The upper cover of a toy quadcopter, metallic red, keeps the motors in and carries the propeller guards. Floor z 0, origin midway between the motors; mm.

- Lower half: meets the cover at z 15. Outboard of each motor a 1.9 wide barb reaches 5.2 from the motor's axis, underside at z 14.0. Sockets of 3.15 at (±12.7, ±13.2) are open down to z 14; 1.4 x 4 screws come up through them to z 17. On each arm a 1.3 pin, 3.4 outboard of the socket's axis, stands up to z 16.4.
- Board: top at z 15.8, holes in line with the sockets, parts up to z 17.8.
- Lamps, under the board: three shine toward -y, at x 0 and ±5.3, and three toward -x, at y -0.7, 1.2 and 3.1. The lower half's windows for them, 2.6 wide each at the nose and one of 5.4 at the side, are open at the seam.
- Motors: 6.0 across, tops at z 18.8, at (±19.5, ±19.5). The two 0.5 leads of each run inward over the board, 1.85 to either side of the socket's axis.
- Guards: 4.7 spigots on the motor axes, flanges at z 20, each with a 1.0 wide key outward to radius 3 and two 1.3 wide nubs, ±110 degrees from it, to radius 2.7 at z 19.25.

In a 1 m drop the motors, 1.7 g each, must stay seated. Tools run without side slides. Yearly need: 200,000.

Paint, snaps and thread-forming screws all suit ABS, so the cover is moulded in it and sprayed, with 1 mm main walls and the parting at z 15.

Over each motor stands a collar. Its 4.8 mm bore takes the guard's spigot, with a keyway and two recesses for its nubs. The bore is narrower than the can, so its lip traps the motor; at z 19.0 it stays 0.2 mm clear and never holds the seam open.

Each barb meets a stirrup 6 mm wide and 1 mm thick, which must spring out 0.3 mm. A 0.8 mm gap behind its two legs lets them bend from z 16.1 instead of from the seam. The eye between them is open at the top, so the mould forms it without a slide.

Four posts of 2.9 mm run down through the board to z 14, bored 1.1 mm for the screws. A rib beside each post bears on the board.

CAD program (CadQuery, mm):

```python
"""Top shell."""

from math import atan2, cos, hypot, radians, sin, tan
import cadquery as cq

MOTOR_XY = 19.5
ARM_R = hypot(MOTOR_XY, MOTOR_XY)
SEAM_Z = 15
WALL = 1
DRAFT = 1
INNER_EDGE, LEAD_IN = 0.3, 0.3
ARM_HALF, POD_R = 4.35, 4.75
NOSE_CORNER, SIDE_CORNER, REAR_CORNER = (6.7, -14), (12.8, 7.6), (6.8, 13)
TAIL_ROOT_X, TAIL_CORNER = 4.9, (4.2, 14.5)
SIDE_WINDOW_Y, SIDE_WINDOW_W, WINDOW_HEAD = 1.2, 5.4, 15.7
MOTOR_D = 6
MOTOR_L = 15
MOTOR_Z = 3.8
MOTOR_TOP = MOTOR_Z + MOTOR_L
LIP_Z = MOTOR_TOP + 0.2  # the collar's lip stands clear of the can, so that the seam always shuts
BAND_TOP, BEVEL, DECK_EDGE = 16.6, 23, 0.3
DECK_Z, CROWN_R = 19.2, 450
BROW_Z, BROW_TOP, BROW_BACK, BROW_PROUD, BROW_EDGE = 17.6, 18.7, 1.3, 0.1, 0.8
COLLAR_R, COLLAR_Z, COLLAR_TOP, COLLAR_EDGE = 4.4, 17, 20, 0.5
COLLAR_BLEND, STEP_EDGE, CORNER_BLEND = 0.6, 0.5, 1
COLLAR_HOLE, THROAT_Z, KEY_W, KEY_R, KEY_PLAY = 4.8, 19.55, 1, 3, 0.1
TAB_OUT, TAB_T, TAB_W, TAB_Z, TAB_TOP, TAB_CORNER, TAB_EDGE = 5.9, 1, 6, 12.7, 17.1, 1.2, 0.3
TAB_IN = TAB_OUT - TAB_T
TAB_GAP = 0.8  # behind the tab's legs, which hang free from its top
EYE_W, EYE_Z, EYE_IN = 2.3, 13.8, 4.4
CATCH = 0.3  # how far the barbs of frame and guard reach behind their edges
SCREW_X = 12.7
SCREW_Y = 13.2
PILOT_D = 1.1
PILOT_TOP = 17.7
POST_D = 2.9
POST_Z = 14
TIE_W = 1
PIN_D = 1.3
PIN_OUT = 3.4
MOUTH_R = 3.55
LAMP_PITCH, LAMP_NOTCH_W, LAMP_NOTCH_Z, NOTCH_Z = 5.3, 2.6, 13.8, 13.5
RING_TOP = 21.3
NUB_W, NUB_ANGLE, NUB_R, NUB_Z = 1.3, 110, COLLAR_HOLE / 2 + CATCH, THROAT_Z - CATCH
BOARD_T = 0.8
BOARD_TOP = SEAM_Z + BOARD_T
UP = (True, True, False)
CORNERS, ARM_ANGLES = ((1, -1), (1, 1), (-1, 1), (-1, -1)), (-45, 45, 135, 225)
MOTOR_PLACES = [(sx * MOTOR_XY, sy * MOTOR_XY) for sx, sy in CORNERS]
SCREW_PLACES = [(sx * SCREW_X, sy * SCREW_Y) for sx, sy in CORNERS]


def taper(height, angle=DRAFT):
    return height * tan(radians(angle))


def on_arms(shape, places=MOTOR_PLACES):
    """Four copies of a feature, one on each arm, with x pointing outward."""
    copies = [solid.moved(cq.Location(cq.Vector(x, y, 0), cq.Vector(0, 0, 1), angle))
              for (x, y), angle in zip(places, ARM_ANGLES) for solid in shape.solids().vals()]
    return cq.Workplane(obj=cq.Compound.makeCompound(copies))


def plan():
    """The outline of body and arms at the seam, counterclockwise."""
    side = ARM_HALF * cos(radians(45))
    far, near = MOTOR_XY + side, MOTOR_XY - side
    half = [NOSE_CORNER, (near, -far), (far, -near), (SIDE_CORNER[0], -SIDE_CORNER[1]), SIDE_CORNER,
            (far, near), (near, far), REAR_CORNER, (TAIL_ROOT_X, REAR_CORNER[1]), TAIL_CORNER]
    return half + [(-x, y) for x, y in reversed(half)]


def drawn_in(outline, inset, z):
    """The corners at height z of a counterclockwise outline drawn in by inset."""
    corners = []
    for i, (x, y) in enumerate(outline):
        (x0, y0), (x1, y1) = outline[i - 1], outline[(i + 1) % len(outline)]
        a, b = atan2(y - y0, x - x0), atan2(y1 - y, x1 - x)
        reach = inset / cos((b - a) / 2)
        corners.append((x - reach * sin((a + b) / 2), y + reach * cos((a + b) / 2), z))
    return corners


def drafted(outline, *levels):
    """A solid with flat leaning walls through the outline drawn in at each level (inset, z)."""
    rings = [drawn_in(outline, inset, z) for inset, z in levels]
    walls = [(a[i - 1], a[i], b[i], b[i - 1]) for a, b in zip(rings, rings[1:]) for i in range(len(outline))]
    faces = [cq.Face.makeFromWires(cq.Wire.makePolygon([cq.Vector(*p) for p in loop], close=True))
             for loop in (rings[0], *walls, rings[-1])]
    return cq.Workplane(obj=cq.Solid.makeSolid(cq.Shell.makeShell(faces)))


def turned(*points, angle=360):
    """A half section through the points (r, z), revolved about z."""
    return cq.Workplane("XZ").polyline(points).close().revolve(angle, (0, 0), (0, 1))


def key(play, z):
    """The guard's round-ended key, or with play its keyway"""
    return (
        cq.Workplane("XY", origin=((KEY_R + play) / 2, 0, z))
        .slot2D(KEY_R + play, KEY_W + play)
        .extrude(COLLAR_TOP - z)
    )


def deck(inset, knee, edge, blend=0.0):
    """Body and arms above the seam: an upright band, a bevel and a shallow crown."""
    top = DECK_Z - inset
    waist = inset + taper(knee - SEAM_Z)
    body = drafted(plan(), (inset, SEAM_Z), (waist, knee), (waist + taper(top + 0.1 - knee, BEVEL), top + 0.1))
    body = body.intersect(cq.Workplane("XZ", origin=(0, 0, top - CROWN_R)).sphere(CROWN_R))
    if blend:  # where the arms leave the body's sides
        body = (
            body.edges()
            .filter(lambda e: abs(e.startPoint().z - e.endPoint().z) > 1
                    and abs(abs(e.Center().y) - SIDE_CORNER[1]) < 1)
            .fillet(blend)
        )
    return body.faces(">Z").edges().fillet(edge)


def pilot():
    """The hole in which a screw forms its thread"""
    r = PILOT_D / 2
    return turned((0, POST_Z), (r + LEAD_IN / 2, POST_Z), (r, POST_Z + LEAD_IN),
                  (r - taper(PILOT_TOP - POST_Z, 0.55), PILOT_TOP), (0, PILOT_TOP))


def tab_gaps():
    """The room behind the two legs of a snap tab"""
    leg = (TAB_W - EYE_W) / 2
    return (
        cq.Workplane("XY", origin=(TAB_IN - TAB_GAP / 2, 0, SEAM_Z))
        .rarray(1, TAB_W - leg, 1, 2)
        .box(TAB_GAP, leg, TAB_TOP - TAB_T - SEAM_Z, centered=UP)
        .edges("|Y").edges(">Z").fillet(INNER_EDGE)
    )


def at_collar_root(edge):
    """Whether the edge is one along which an arm's back meets its collar."""
    x, y, z = edge.positionAt(0.5).toTuple()
    return abs(hypot(abs(x) - MOTOR_XY, abs(y) - MOTOR_XY) - COLLAR_R) < 0.1 and COLLAR_Z + 1 < z < DECK_Z and hypot(x, y) < ARM_R - 1


def snap_tab():
    """A stirrup that springs over the frame's barb; its legs and the bridges at their tops bend"""
    half, under = TAB_W / 2, TAB_TOP - TAB_T
    face = (
        cq.Workplane("YZ", origin=(TAB_IN, 0, 0))
        .polyline([(-half, TAB_TOP), (-half, TAB_Z + TAB_CORNER), (-half + TAB_CORNER, TAB_Z),
                   (half - TAB_CORNER, TAB_Z), (half, TAB_Z + TAB_CORNER), (half, TAB_TOP)])
        .close()
        .extrude(TAB_T)
        .edges("|X").filter(lambda e: e.Center().z < SEAM_Z).fillet(TAB_CORNER / 2)
    )
    bridge = (
        cq.Workplane("XZ")
        .polyline([(MOTOR_D / 2, under), (TAB_IN, under), (TAB_IN, SEAM_Z),
                   (TAB_OUT, SEAM_Z), (TAB_OUT, TAB_TOP), (MOTOR_D / 2, TAB_TOP)])
        .close()
        .extrude(TAB_W / 2, both=True)
        .edges("|Y").edges(cq.selectors.NearestToPointSelector((TAB_IN, 0, under))).fillet(INNER_EDGE)
    )
    # lead-in for the barb
    lead_in = (
        cq.Workplane("XZ")
        .polyline([(TAB_IN, TAB_Z), (TAB_IN + LEAD_IN / 2, TAB_Z), (TAB_IN, TAB_Z + LEAD_IN)])
        .close()
        .extrude(EYE_W / 2, both=True)
    )
    return face.union(bridge).faces(">X").edges().fillet(TAB_EDGE).cut(lead_in)


def shell_skin():
    collar = (
        turned((0, SEAM_Z), (POD_R, SEAM_Z), (POD_R - taper(BAND_TOP - SEAM_Z), BAND_TOP + 0.1),
               (COLLAR_R + taper(COLLAR_TOP - COLLAR_Z), COLLAR_Z), (COLLAR_R, COLLAR_TOP), (0, COLLAR_TOP))
        .faces(">Z").edges().fillet(COLLAR_EDGE)
        .edges("%CIRCLE").filter(lambda e: BAND_TOP < e.Center().z < COLLAR_Z - 0.1).fillet(STEP_EDGE)
    )
    eye = (
        cq.Workplane("XY", origin=(EYE_IN, 0, EYE_Z))
        .box(2 * WALL, EYE_W, TAB_TOP - EYE_Z, centered=(False, True, False))
    )
    # the guard's seat, with its lead-in and keyway
    r = COLLAR_HOLE / 2
    seat = turned((0, LIP_Z), (r, LIP_Z), (r, COLLAR_TOP - LEAD_IN), (r + LEAD_IN / 2, COLLAR_TOP), (0, COLLAR_TOP))
    seat = seat.union(key(KEY_PLAY, LIP_Z))
    # over the nose lamps
    nose = NOSE_CORNER[1] - BROW_PROUD
    back = nose + BROW_BACK
    brow = (
        cq.Workplane("YZ")
        .polyline([(nose, SEAM_Z), (back + WALL, SEAM_Z), (back + WALL, BROW_TOP), (back, BROW_TOP),
                   (nose + taper(BROW_Z - SEAM_Z), BROW_Z)])
        .close()
        .extrude(NOSE_CORNER[0] + 2 * BROW_PROUD, both=True)
        .edges("|X").edges(cq.selectors.NearestToPointSelector((0, nose, BROW_Z))).fillet(BROW_EDGE)
    )
    return (
        deck(0, BAND_TOP, DECK_EDGE, CORNER_BLEND)
        .union(on_arms(collar))
        .edges().filter(at_collar_root).fillet(COLLAR_BLEND)
        .union(brow)
        .cut(on_arms(tab_gaps()))
        .union(on_arms(snap_tab()))
        .cut(on_arms(eye))
        .cut(on_arms(seat))
    )


def shell_room():
    """The hollow under the shell, round its posts and ribs"""
    post = turned((0, SEAM_Z), (POST_D / 2, SEAM_Z), (POST_D / 2, BOARD_TOP),
                  (POST_D / 2 + taper(DECK_Z - BOARD_TOP), DECK_Z), (0, DECK_Z))
    toe = PIN_OUT - PIN_D / 2 - 0.2  # bears on the board, between the motor's leads
    rib = drafted([(0, -TIE_W / 2), (toe, -TIE_W / 2), (toe, TIE_W / 2), (0, TIE_W / 2)],
                  (0, DECK_Z), (taper(DECK_Z - BOARD_TOP), BOARD_TOP))
    post = post.union(rib).cut(pilot())
    # guides the can in, and traps it under the lip
    r = MOTOR_D / 2 + 0.05
    pocket = turned((0, SEAM_Z), (MOUTH_R + 0.05, SEAM_Z), (r + taper(LIP_Z - COLLAR_Z), COLLAR_Z), (r, LIP_Z), (0, LIP_Z))
    ramp = NUB_R + 0.1  # two recesses whose sloping roofs the guard's nubs bear on
    recess = (
        turned((0, LIP_Z), (ramp, LIP_Z), (ramp, NUB_Z - 0.1), (COLLAR_HOLE / 2 - 0.1, THROAT_Z + 0.1),
               (0, THROAT_Z + 0.1), angle=180)
        .rotate((0, 0, 0), (0, 0, 1), -90)
        .intersect(cq.Workplane("XY").box(2 * COLLAR_HOLE, NUB_W + 2 * LEAD_IN, 2 * RING_TOP))
    )
    for side in (1, -1):
        pocket = pocket.union(recess.rotate((0, 0, 0), (0, 0, 1), side * NUB_ANGLE))
    return (
        deck(WALL, BAND_TOP - 0.1, INNER_EDGE)
        .union(on_arms(pocket))
        .cut(on_arms(post, SCREW_PLACES))
    )


# each post runs on through the board into the frame's socket
r = POST_D / 2
spigot = turned((0, POST_Z), (r - LEAD_IN, POST_Z), (r, POST_Z + LEAD_IN), (r, SEAM_Z), (0, SEAM_Z)).cut(pilot())

# The opening for the side lamps, across the seam.
side_window = (
    cq.Workplane("XY", origin=(-SIDE_CORNER[0], SIDE_WINDOW_Y, NOTCH_Z))
    .box(3 * WALL, SIDE_WINDOW_W, WINDOW_HEAD - NOTCH_Z, centered=UP)
)
# The openings for the nose lamps, across the seam.
lamp_windows = (
    cq.Workplane("XY", origin=(0, NOSE_CORNER[1], LAMP_NOTCH_Z))
    .rarray(LAMP_PITCH, 1, 3, 1)
    .box(LAMP_NOTCH_W, 4 * WALL, WINDOW_HEAD - LAMP_NOTCH_Z, centered=UP)
)

result = (
    shell_skin()
    .cut(shell_room())
    .union(on_arms(spigot, SCREW_PLACES))
    .cut(side_window)
    .cut(lamp_windows)
)
```
